- Drives one track of a pool cleaner: 1 N m at 110 rpm, 1.5 N m peak, both ways, wet and with some sand.
- Datum: the outer face of the side frame; sizes run outward along the shaft.
- Shaft: 8 mm, ends at 10 mm, tapped M4. A 3 × 18 mm cross pin passes through it at 1.8 mm.
- It meshes inside a wheel with 56 internal teeth, module 2, 20°, from 3 to 17 mm. The axes are 42 mm apart.
- The wheel's web starts at 17 mm; nothing may touch it.
- The seal housing ends 0.5 mm behind the datum.
- Must come off with a screwdriver.
- 60,000 a year.

A distance of 42 mm to a 56-tooth ring of module 2 leaves 14 teeth. At the peak they carry 1,500/14 = 107 N. Over a 13 mm face that bends the teeth with about 107/(13 × 2 × 0.28) = 15 MPa, which acetal takes, and it runs in water without grease.

A plain bore would slip on the shaft, so the hub has a slot for the cross pin. Each end of the pin pushes with about 115 N on 5 × 3 mm, some 8 MPa on average and 10 MPa at the pin's tips. Two lobes thicken the hub beside the slot and tie it to the toothed rim.

A 2.5 mm web rests on the shaft's end, where one M4 screw and a toothed washer clamp it. The web is set back in the rim, so the screw's head ends at about 16 mm, just clear of the wheel. The teeth stop there too.

Moulding makes teeth, bore and slot in one shot.

The part in build123d (millimetres):

```python
"""Pinion."""

import math
from build123d import *

DRAFT = 1  # degrees, on all moulded walls
FINE_DRAFT = 0.6  # on teeth, ribs and running seats
WALL = 2.5


def polar(r, degrees):
    return r * math.cos(math.radians(degrees)), r * math.sin(math.radians(degrees))


def slope(degrees):
    return math.tan(math.radians(degrees))


def oblong(x0, x1, y0, y1, r=0):
    return [(x0, y0, r), (x1, y0, r), (x1, y1, r), (x0, y1, r)]


def figure(corners, grow=0.0):
    """The face inside corners (x, y, radius), grown outward all round."""
    points = [Vector(x, y) for x, y, _ in corners]
    hand = math.copysign(1, sum(a.cross(b).Z for a, b in zip(points, points[1:] + points[:1])))
    ends = []
    for k, (point, (_, _, r)) in enumerate(zip(points, corners)):
        come, go = (point - points[k - 1]).normalized(), (points[(k + 1) % len(points)] - point).normalized()
        turn = math.atan2(come.cross(go).Z, come.dot(go))
        outward = Vector(come.Y + go.Y, -come.X - go.X).normalized() * hand
        point = point + outward * (grow / math.cos(turn / 2))
        r = max(r + grow * hand * math.copysign(1, turn), 0.3) if r else 0
        reach = r * abs(math.tan(turn / 2))
        ends.append((point - come * reach, point + (go - come).normalized() * (r / math.cos(turn / 2) - r), point + go * reach, r, go))
    edges = []
    for (a, middle, b, r, go), following in zip(ends, ends[1:] + ends[:1]):
        assert (following[0] - b).dot(go) > 0, f"two corner radii run into each other at {b}"
        edges += [*([Edge.make_three_point_arc(a, middle, b)] if r else []), Edge.make_line(b, following[0])]
    face = Face(Wire(edges))
    return face if face.normal_at().Z > 0 else -face


def prism(corners, start, end, draft=DRAFT, grow=0.0, on=Plane.XY):
    """An outline drawn at the level start and extruded to end. It narrows on the way; a negative draft widens it."""
    if not draft:
        return Solid.extrude(on.offset(start) * figure(corners, grow), on.z_dir * (end - start))
    less = abs(end - start) * slope(draft)
    return Solid.make_loft([(on.offset(z) * figure(corners, g)).outer_wire() for z, g in ((start, grow), (end, grow - less))], ruled=True)


def peg(x, y, d, start, end, draft=DRAFT, on=Plane.XY):
    """A round boss, or the core pin of a hole: d at the level start, narrowing toward end."""
    base = Plane(on.from_local_coords((x, y, start)), on.x_dir, on.z_dir * math.copysign(1, end - start))
    length = abs(end - start)
    return Solid.make_cone(d / 2, d / 2 - length * slope(draft), length, base) if draft else Solid.make_cylinder(d / 2, length, base)


GUIDE_Y = 186.5
GUIDE_W = 3
MODULE, PRESSURE_ANGLE, BACKLASH = 2, 20, 0.3
PINION_TEETH = 14
FRAME_Y = 168
WEB_Z = GUIDE_Y - FRAME_Y - GUIDE_W / 2
DRIVE_SHAFT_D = 8
DRIVE_SHAFT_END = 10
DRIVE_PIN_D = 3
DRIVE_PIN_L = 18


def gear_outline(teeth, root, tip, thicker, z):
    """Involute teeth between two radii, each flank moved out by thicker; a tooth points along x."""
    pitch_r = MODULE * teeth / 2
    base = pitch_r * math.cos(math.radians(PRESSURE_ANGLE))
    involute = lambda r: math.tan(a := math.acos(min(base / r, 1))) - a
    half = lambda r: math.degrees(math.pi / (2 * teeth) + thicker / base + involute(pitch_r) - involute(r))
    foot = max(root, base + 0.05)
    edges = []
    for k in range(teeth):
        at = lambda r, hand, tooth=k: Vector(*polar(r, tooth * 360 / teeth + hand * half(max(r, foot))), z)
        flank = [foot, (foot + tip) / 2, tip]
        edges += [Edge.make_line(at(root, -1), at(foot, -1))] if foot > root else []
        edges += [Edge.make_three_point_arc(*[at(r, -1) for r in flank]), Edge.make_line(at(tip, -1), at(tip, 1)), Edge.make_three_point_arc(*[at(r, 1) for r in flank[::-1]])]
        edges += [Edge.make_line(at(foot, 1), at(root, 1))] if foot > root else []
        edges += [Edge.make_line(at(root, 1), at(root, -1, k + 1))]
    return Wire(edges)


def gear(teeth, start, end, addendum=1.0, dedendum=1.25, thicker=-BACKLASH / 4):
    """A spur gear that narrows by its draft from start to end."""
    r, less = MODULE * teeth / 2, abs(end - start) * slope(FINE_DRAFT)
    return Solid.make_loft([gear_outline(teeth, r - dedendum * MODULE - d, r + addendum * MODULE - d, thicker - d, z) for z, d in ((start, 0), (end, less))], ruled=True)


face, back, web, half = 3, WEB_Z - 1, DRIVE_SHAFT_END, DRIVE_PIN_D / 2 + 0.03
with BuildPart() as pinion:
    add(gear(PINION_TEETH, face, back))
    add([peg(0, 0, 19, face, web), peg(0, 0, 18.6, back, web + WALL)], mode=Mode.SUBTRACT)
    add([peg(0, 0, DRIVE_SHAFT_D + 5, web, 0, FINE_DRAFT), prism(oblong(-10.7, 10.7, -half - WALL, half + WALL, 2), web, 0, FINE_DRAFT)])
    add([peg(0, 0, DRIVE_SHAFT_D + 0.03, web, 0, -FINE_DRAFT), peg(0, 0, 4.3, web, web + WALL, 0),
         prism(oblong(-DRIVE_PIN_L / 2 - 0.2, DRIVE_PIN_L / 2 + 0.2, -half, half), web - 3, 0, -0.5)], mode=Mode.SUBTRACT)  # the slot for the cross pin

result = pinion.part
```
